The underside of a cloth-covered shelf needs closing neatly. The shelf is 1,560 x 126 mm; its cloth is wrapped underneath and ends 15.5 mm in from the edges. From the shelf's centre, four threaded inserts sit at x = ±228 and ±685 mm, 42.7 mm towards the headboard. Their 16 mm flanges stand 1.2 mm proud, and steel brackets must bear on those flanges, not on your part. A charging unit with a 42 x 27 mm body hangs through the centre, long side along the shelf, with screw pilots 28 mm either side of it. The part carries no load. Count on 20,000 a year, for indoor use.

Nothing loads this piece; it only has to hide the cloth's raw edge and stay out of the brackets' way. A 1 mm polyester felt does both: it is thinner than the 1.2 mm that the insert flanges stand proud, and soft enough to give where it lies on the cloth.

It measures 1,550 x 116 mm, so it stays 5 mm inside the shelf's outline, out of sight, and laps the cloth by 10.5 mm. The insert holes are 17 mm, half a millimetre clear all round the flanges, and leave 6.8 mm of felt to the edge. The centre opening is 43 x 28 mm with rounded corners, and there is a 4 mm hole at each screw pilot.

Felt doesn't fray, so the edges need no hem. It is cut from the roll, glued and stapled on.

The part in CadQuery (millimetres):

```python
"""Shelf backing."""

import cadquery as cq

CLOTH = 0.5
BACKING = 1
BACKING_INSET = 5
HEAD_Z = 811
SHELF_PLY = 18
INSERT_RISE = 1.2
INSERT_ROOM = 17
BRACE_DROP, BRACE_HOLES = 215, (-685, -228, 228, 685)  # BRACE_HOLES are the inserts' places along the shelf
SHELF_L, SHELF_D, SHELF_TOP = 1560, 126, 1066
SHELF_UNDER = SHELF_TOP - CLOTH - SHELF_PLY - INSERT_RISE
BRACKET_HOLE = SHELF_UNDER - HEAD_Z - BRACE_DROP
OPENING = (43, 28)
OPENING_R = 4.5
CHARGER_SCREW = 28
CLOTH_HOLE = 4
SHELF_HOLES = [(x, BRACKET_HOLE - SHELF_D / 2) for x in BRACE_HOLES]

backing = (
    cq.Workplane("XY")
    .rect(SHELF_L - 2 * BACKING_INSET, SHELF_D - 2 * BACKING_INSET)
    .pushPoints(SHELF_HOLES)
    .circle(INSERT_ROOM / 2)
    .extrude(-BACKING)
)

charger_cut_out = (
    cq.Workplane("XY")
    .rect(*OPENING)
    .extrude(SHELF_PLY, both=True)
    .edges("|Z")
    .fillet(OPENING_R)
)
charger_screws = (
    cq.Workplane("XY")
    .pushPoints([(-CHARGER_SCREW, 0), (CHARGER_SCREW, 0)])
    .circle(CLOTH_HOLE / 2)
    .extrude(SHELF_PLY, both=True)
)

result = backing.cut(charger_cut_out).cut(charger_screws)
```
